A drone's motion sensor sits on a circuit board of 15 to 20 g that must be shielded from rotor vibration of 160 to 270 Hz. Four mounts carry it, 16,000 a year. Each sits round a 4.5 mm spacer, 14 mm long, that stands between two fixed boards. Counted up from the lower fixed board, the carried board lies from 4.4 to 5.6 mm and has a 9.4 mm hole round each spacer. It should float without touching anything, and the mounts must stay in place without glue.

To shield from 160 Hz upward, the board should swing at about 50 Hz. For 20 g that takes 0.02 × (2π × 50)² = 2,000 N/m, or 0.5 N/mm from each of four mounts. A solid grommet is far too stiff, so I let a thin web do the work.

The mount is one piece of soft silicone, 30 Shore A, pressed in a mould. A 0.6 mm sleeve fits the spacer over its full 14 mm, so the two fixed boards keep it captive. Near the top a 0.6 mm web reaches out to a skirt, which hangs down 1.15 mm clear of the sleeve. A groove in the skirt, 9.4 mm across and 1.2 mm high, holds the board between 10.8 mm flanges that squeeze through its hole.

The board can move 1 mm up before the skirt meets the fixed board above. The real frequency has to be tested.

The model, in CadQuery:

```python
"""Damper. A sleeve on the spacer, a thin web, and a skirt that hangs clear of the sleeve and carries the flight controller: 30 Shore A, 1.9 N/mm for the four together, which puts the board at 45 to 60 Hz"""

import cadquery as cq

ESC_T = 1.6
ESC_Z = 99
FC_T = 1.2
FC_Z = 105
SLEEVE_D, SLEEVE_L = 4.5, 14
DAMPER_D, DAMPER_WAIST, DAMPER_BORE, DAMPER_WALL = 10.8, 9.4, 8, 0.6
DAMPER_GROOVE, DAMPER_WEB = FC_Z - ESC_Z - ESC_T, SLEEVE_L - 1 - DAMPER_WALL

bore, clear, waist, flange = SLEEVE_D / 2, DAMPER_BORE / 2, DAMPER_WAIST / 2, DAMPER_D / 2
wall, low, high, web = DAMPER_WALL, DAMPER_GROOVE, DAMPER_GROOVE + FC_T, DAMPER_WEB
damper = (
    cq.Workplane("XZ")
    .polyline([(bore, 0), (bore + wall, 0), (bore + wall, web), (clear, web), (clear, low - 0.8), (flange, low - 0.8), (flange, low), (waist, low), (waist, high), (flange, high),
               (flange, high + 0.8), (clear + wall, high + 1.6), (clear + wall, web + wall), (bore + wall, web + wall), (bore + wall, SLEEVE_L), (bore, SLEEVE_L)])
    .close()
    .revolve(360, (0, 0, 0), (0, 1, 0))
)

result = damper
```
